Design the seat that carries a linear rail on the front of a router's cross beam. The beam is a welded steel tube, 1,994 mm long and 250 mm high. Its front face is flat to 113 mm above and below its centre line, where the corner radii begin. Two rails run along it, 100 mm above and 100 mm below that line, and both must lie in one plane although the raw tube isn't flat.

Each rail is 20 mm wide and 1,590 mm long, centred on the beam. It is held by 27 M5 screws at 60 mm pitch, which reach 7 mm below its foot. The carriage pulls or pushes on one rail with up to 1.2 kN, through two guide blocks 124 mm apart. Wood dust and oil are present. Two per machine, 120 a year.

A raw tube can't give two rails one plane, so each rail gets a raised bar that can be ground after welding. Bright S235 flat bar is sawn to the beam's 1,994 mm and welded on. Once the beam is stress relieved, both seats are ground in one set-up, then drilled and tapped in a jig, so welding can't pull the threads off pitch.

The bar is 25 mm wide: 2.5 mm more than the rail on each side, while its outer edge, 112.5 mm from the beam's centre, still lies on the flat. It finishes 10 mm thick, which holds the screws' 7 mm of thread with 3 mm to spare. The 27 M5 holes go right through. If a single screw took the whole 1.2 kN, it would see 1,200 / 14.2 = 85 N/mm².

The part in build123d (millimetres):

```python
"""X rail seat. The origin is at mid-length on the beam's front face, on the rail's line, 100 mm above or below the beam's centre line; the rail lies toward -y."""

from build123d import *

BACK = (0, 1, 0)
CUT = Mode.SUBTRACT


def spaced(count, step, middle=0):
    return [middle + (k - (count - 1) / 2) * step for k in range(count)]


def grid(xs, ys, zs):
    """Every point with these coordinates; a single number stands for a list of one."""
    xs, ys, zs = (v if isinstance(v, (list, tuple)) else [v] for v in (xs, ys, zs))
    return [(x, y, z) for x in xs for y in ys for z in zs]


def both(value, middle=0):
    return [middle - value, middle + value]


RAIL_PITCH = 60
BEAM_L = 1994
X_SEAT = (10, 25)
X_RAIL_HOLES = 27


def block(x, y, z, mode=Mode.ADD):
    """A box between two values on each axis."""
    with Locations(tuple((a + b) / 2 for a, b in (x, y, z))):
        Box(*(abs(b - a) for a, b in (x, y, z)), mode=mode)


def rods(points, way, d, length, mode=Mode.ADD):
    with Locations(*[Plane(p, z_dir=way) for p in points]):
        Cylinder(d / 2, length, align=(Align.CENTER, Align.CENTER, Align.MIN), mode=mode)


def holes(points, way, d, depth):
    rods(points, way, d, depth, CUT)


with BuildPart() as bar:
    block(both(BEAM_L / 2), (-X_SEAT[0], 0), both(X_SEAT[1] / 2))
    holes(grid(spaced(X_RAIL_HOLES, RAIL_PITCH), -X_SEAT[0], 0), BACK, 5, X_SEAT[0])

result = bar.part
```
